Behind the chin of a driverless tugger, a row of magnetic sensors and two marker readers look down at tape on the floor, and this part carries them. They hang from a level face 50 mm above the floor, on a line 42 mm ahead of an upright steel wall. The sensor case has M4 threads 96.5 mm to each side of the centre line. The readers sit 160 mm to each side, with threads 14 mm fore and aft. Leads of up to 8 mm rise at 68 mm on the tugger's right side and above both readers. The wall has M5 threads 72 mm up, 110 mm to each side. A scanner's underside is 85 mm above the floor. The units weigh under 0.5 kg, the bracket must not disturb the magnetic field, and 40 are made a year.

Steel close to the sensors would bend the tape's field, so the bracket is aluminium 5052-H32, which also folds well. It is one 3 mm sheet, laser-cut with all its holes and bent once, with a 3 mm inner radius. The level leg reaches 70 mm from the wall, 28 mm past the sensors' line. At 390 mm wide it runs 35 mm past each reader's middle.

The upright leg is 32 mm high and ends 82 mm above the floor, 3 mm under the scanner. Its two 5.5 mm holes lie 22 mm above the underside. The units' M4 screws go through 4.5 mm holes from above, where they can be reached before the set is fitted. Three 10 mm holes take bushed leads, so that no cable rubs on a cut edge.

The part in OpenSCAD (millimetres):

```openscad
// Sensor bracket. Aluminium, so that it leaves the tape's field alone.
//
// z = 0 is the level leg's underside, 50 above the floor, and x = 0 the sensors' line; the wall's face is at x = 42, and +y is the tugger's right.

$fn = 96;
eps = 0.01;

TUG_X0 = -760;
SENSOR_Z = 50;
SENSOR_X = -802;
SENSOR_BRACKET = [70, 390, 32];
SENSOR_T = 3;
SENSOR_R = 3;
SENSOR_SCREWS = 220;
SENSOR_SCREW_Z = 72;
CASE_SCREWS = 193;
GUIDE_PLUG_Y = 68;
READER_Y = 160;
READER_SCREWS = 28;
SENSOR_LEAD = 10;
SENSOR_LEADS = [[0, GUIDE_PLUG_Y], [0, -READER_Y], [0, READER_Y]];
SIDES = [-1, 1];  // left or front first
CLEAR_M4 = 4.5;
CLEAR_M5 = 5.5;

deep = SENSOR_BRACKET[0];
wide = SENSOR_BRACKET[1];
high = SENSOR_BRACKET[2];
wall = TUG_X0 - SENSOR_X;
edge = wall - SENSOR_T - SENSOR_R;

function arc(centre, r, from, to, steps = $fn / 4) =
    [for (i = [0 : steps])
        let (a = from + (to - from) * i / steps)
        centre + r * [cos(a), sin(a)]];

// Through holes along z, in the level leg.
module holes(d, points) {
    for (p = points)
        translate([p[0], p[1], -eps])
            cylinder(d = d, h = SENSOR_T + 2 * eps);
}

// The bent sheet, seen from the side: x, z.
module profile() {
    centre = [edge, SENSOR_T + SENSOR_R];
    polygon(concat(
        [[wall - deep, 0]],
        arc(centre, SENSOR_R + SENSOR_T, -90, 0),
        [[wall, high], [wall - SENSOR_T, high]],
        arc(centre, SENSOR_R, 0, -90),
        [[wall - deep, SENSOR_T]]
    ));
}

module bracket() {
    difference() {
        rotate([90, 0, 0])
            linear_extrude(height = wide, center = true)
                profile();

        // Screws into the wall
        for (s = SIDES)
            translate([wall + eps, s * SENSOR_SCREWS / 2, SENSOR_SCREW_Z - SENSOR_Z])
                rotate([0, -90, 0])
                    cylinder(d = CLEAR_M5, h = SENSOR_T + 2 * eps);

        holes(CLEAR_M4, [for (s = SIDES) [0, s * CASE_SCREWS / 2]]);
        holes(CLEAR_M4, [for (s = SIDES, e = SIDES) [e * READER_SCREWS / 2, s * READER_Y]]);
        holes(SENSOR_LEAD, SENSOR_LEADS);
    }
}

bracket();
```
